Each end of a linear axis has a clamp for its steel cover strip, and a cap is needed to hide and protect it. Heights are from the face on which the strip lies.

- The cover sits in a channel 24 mm wide, 25 long and 9.1 deep, open at both ends but for sills 0.6 high. At the inner end the sill is the axis's profile, with a gap 10.6 wide for the strip. At the outer end it is the coupling housing, on the drive side only.
- At the foot of each channel wall is a groove, 1.9 high and 0.8 deep.
- Inside stands the clamp plate, 21.8 × 19.6 mm with R2 corners, its top at 2.15. The 19.6 lies across the channel. Two M3 screw heads on it reach 5.15.
- The strip, 10 mm wide and 0.15 thick, enters at one end.
- It must go on by hand, without loose parts, and come off with a small blade when the strip is changed.
- Indoor use, with some oil.
- 3,000 a year.

The channel's grooves invite a snap fit, so the cover is a hollow acetal box with one spring arm on each long side. Acetal bears repeated bending and oil.

The body is 24.7 × 23.7 × 8.8 mm, just below the channel's edge, with 1.2 mm walls. It is 7.6 mm high inside, clear of the screw heads. Lengthwise it has 0.15 mm to each sill; at the one end without a sill, the clamp plate stops it after about 0.25 mm.

Each arm is 6 mm wide between slits 6.5 high. Its barb stands 0.55 proud and must spring in 0.4 mm to pass the 24 mm channel, a strain of about 2.7%. The barb's back slopes, so the cover can be prised off. Notches 10.6 × 1.2 in both ends let the strip in at one and a blade at the other. Over the housing's sill 0.6 mm of the notch's height is left, so the blade must be thinner than that.

The mould parts at the barbs' tips, with 0.7° draft above.

The model, in build123d:

```python
"""Blue cover."""

from build123d import *

RECESS_W = 10.6
DIE_R = 0.4
BARB = 0.55
DRAFT, MOULD_R = 0.7, 0.4
COVER_L, COVER_W, COVER_H = 24.7, 23.7, 8.8
COVER_WALL, COVER_PARTING = 1.2, 1.3
COVER_ARM_W, COVER_SLIT_W, COVER_SLIT_H, COVER_NOTCH_H = 6, 1.2, 6.5, 1.2
UP = (Align.CENTER, Align.CENTER, Align.MIN)


def cover_outside():
    """The blue cover's outer body with its barbs, whose backs slope so that it can be prised off; the rim lies at z = 0."""
    wall = COVER_W / 2
    with BuildPart() as body:
        with BuildSketch(Plane.XY.offset(COVER_PARTING)) as plan:
            RectangleRounded(COVER_L, COVER_W, DIE_R + 0.2)
        extrude(amount=COVER_H - COVER_PARTING, taper=DRAFT)
        extrude(plan.sketch, amount=-COVER_PARTING)
        fillet(body.edges().group_by(Axis.Z)[-1], DIE_R - 0.1)
        with BuildSketch(Plane.YZ):
            Polygon((wall - BARB, 0), (wall, 0), (wall + BARB, COVER_PARTING), (wall - BARB, COVER_PARTING + 2 * BARB), align=None)
            mirror(about=Plane.YZ)
        extrude(amount=COVER_ARM_W / 2, both=True)
    return body.part


slit_x = (COVER_ARM_W + COVER_SLIT_W) / 2
with BuildPart() as cover:
    add(cover_outside())
    with BuildSketch():
        RectangleRounded(COVER_L - 2 * COVER_WALL, COVER_W - 2 * COVER_WALL, 2 * MOULD_R)
    extrude(amount=COVER_H - COVER_WALL, taper=DRAFT, mode=Mode.SUBTRACT)
    fillet(cover.faces().filter_by(Axis.Z).sort_by(Axis.Z)[-2].edges(), MOULD_R)
    with BuildSketch(Plane.XZ):  # slits that free the two snap arms
        with Locations((-slit_x, 0), (slit_x, 0)):
            Trapezoid(COVER_SLIT_W, COVER_SLIT_H, 90 - DRAFT, align=(Align.CENTER, Align.MIN))
    extrude(amount=COVER_W, both=True, mode=Mode.SUBTRACT)
    Box(2 * COVER_L, RECESS_W, COVER_NOTCH_H, align=UP, mode=Mode.SUBTRACT)  # at one end for the cover strip, at the other for a blade

result = cover.part
```
